Keep dropped screws and glue off the moving parts of a linear stage, over the 378 mm between its two end plates. Heights z are from the stage's underside and y from its centreline. Moving parts below reach z 81 within y ±25, and z 78 out to y ±33. Carriage arms pass out sideways below z 65.5 and rise outside y ±42.5; the user's plate crosses at z 93.5.

Each end plate has two ledges, 3 mm long, whose tops are flat at z 90 from y 8 to 22 and then slope down at 24.3° to y 30.3. M3 screws come 9 mm through the motor-end plate at y ±33.5, z 82, and one through the tail plate at y 0, z 86.5. It must lift off without disturbing either plate, which are set to the screw's axis. We build 1,500 stages a year.

One section over the full length suits an extrusion, in 6063-T6 with 2 mm walls. It is 77 mm wide, which leaves 4 mm to the arms on each side. The top is at z 92, 1.5 mm under the user's plate, and the skirts end at z 67.5, 2 mm above the arms. The roof follows the ledges, so they centre the cover as well as carry it.

The plates must not be pulled out of place, so the cover is clamped at one end only. It is 377.2 mm long, 0.8 mm short of the gap. The two ports at the motor end are tapped M3; the one under the crown is drilled to a plain 3.2 mm at the tail, where it slides on the screw's tip. Each port is slit open underneath by 1.3 mm, so the die needs no closed hollow.

The part in CadQuery (millimetres):

```python
"""Cover."""

import math
import cadquery as cq

LENGTH = 400
PLATE_T = 11
BODY_L = LENGTH - 2 * PLATE_T
BASE_HALF = 41
WALL_BEVEL = 2.5
COVER_HALF = BASE_HALF - WALL_BEVEL
TOP_Z = 92
TOP_HALF = 23
SHOULDER_Z = 85
SHOULDER_ANGLE = math.atan2(TOP_Z - SHOULDER_Z, COVER_HALF - TOP_HALF)
SKIRT_Z = 67.5
CROWN_R = 8
SHOULDER_R = 2
EDGE = 0.4  # broken edges and the mouths of holes
DIE_R = 0.5  # least corner of an extrusion
TAP_DRILL = {3: 2.5, 4: 3.3, 5: 4.2}
COVER_T = 2
COVER_PLAY = 0.8  # at the tail plate, where the cover is free lengthwise: it pulls on neither plate, and lifts out at any tilt
COVER_L = BODY_L - COVER_PLAY
COVER_PORTS = [(s * 33.5, 82) for s in (-1, 1)]  # M3, which clamp the cover to the motor plate
CROWN_PORT, CROWN_PORT_D = (0, 86.5), 3.2  # plain: it slides on the tip of a screw that is tight in the tail plate
COVER_BOSS, COVER_PORT_SLIT, COVER_THREAD = 3, 1.3, 10


def both_sides(half):
    """The corners (y, z, radius) of a symmetric section, from those of its +y half."""
    return half + [(-y, z, r) for y, z, r in reversed(half)]


def outline(corners):
    """A sketch of a polygon whose corners (u, v, radius) are rounded."""
    face = cq.Face.makeFromWires(cq.Wire.makePolygon([cq.Vector(u, v, 0) for u, v, _ in corners], close=True))
    for radius in sorted({c[2] for c in corners} - {0}):
        spots = [cq.Vector(u, v, 0) for u, v, r in corners if r == radius]
        face = face.fillet2D(radius, [v for v in face.Vertices() if any((v.Center() - s).Length < 1e-6 for s in spots)])
    return cq.Sketch().face(face.outerWire())


def under_roof():
    """The corners inside the cover at the two ends of its +y shoulder."""
    crown, boss_y = TOP_HALF - COVER_T * math.tan(SHOULDER_ANGLE / 2), COVER_PORTS[1][0] - COVER_BOSS
    return [(crown, TOP_Z - COVER_T, CROWN_R - COVER_T), (boss_y, TOP_Z - COVER_T - (boss_y - crown) * math.tan(SHOULDER_ANGLE), 1)]


def cover_corners():
    boss_y, boss_z = (v - COVER_BOSS for v in COVER_PORTS[1])
    return both_sides([
        (COVER_BOSS, CROWN_PORT[1] - COVER_BOSS, 1), (COVER_BOSS, TOP_Z - COVER_T, 1), *under_roof(),
        (boss_y, boss_z, COVER_BOSS), (COVER_HALF - COVER_T, boss_z, 1), (COVER_HALF - COVER_T, SKIRT_Z, DIE_R), (COVER_HALF, SKIRT_Z, DIE_R),
        (COVER_HALF, SHOULDER_Z, SHOULDER_R), (TOP_HALF, TOP_Z, CROWN_R),
    ])


def cover_section():
    ports = [*COVER_PORTS, CROWN_PORT]
    slit = COVER_BOSS + 1
    return (
        outline(cover_corners())
        .push(ports)
        .circle(TAP_DRILL[3] / 2, mode="s")
        .reset()
        .push([(y, z - slit / 2) for y, z in ports])
        .rect(COVER_PORT_SLIT, slit, mode="s")
        .reset()
    )


cover = cq.Workplane("YZ", origin=(-COVER_L / 2, 0, 0)).placeSketch(cover_section()).extrude(COVER_L)

threads = (
    cq.Workplane("YZ", origin=(-COVER_L / 2, 0, 0))
    .pushPoints(COVER_PORTS)
    .circle(3 / 2)
    .extrude(COVER_THREAD)
)

# the crown's hole, with a 45 degree lead-in
crown_bore = (
    cq.Workplane("XY", origin=(COVER_L / 2, *CROWN_PORT))
    .polyline([
        (0, 0), (0, CROWN_PORT_D / 2 + EDGE), (-EDGE, CROWN_PORT_D / 2),
        (-COVER_THREAD, CROWN_PORT_D / 2), (-COVER_THREAD, 0),
    ])
    .close()
    .revolve(360, (0, 0, 0), (1, 0, 0))
)

result = cover.cut(threads).cut(crown_bore)
```
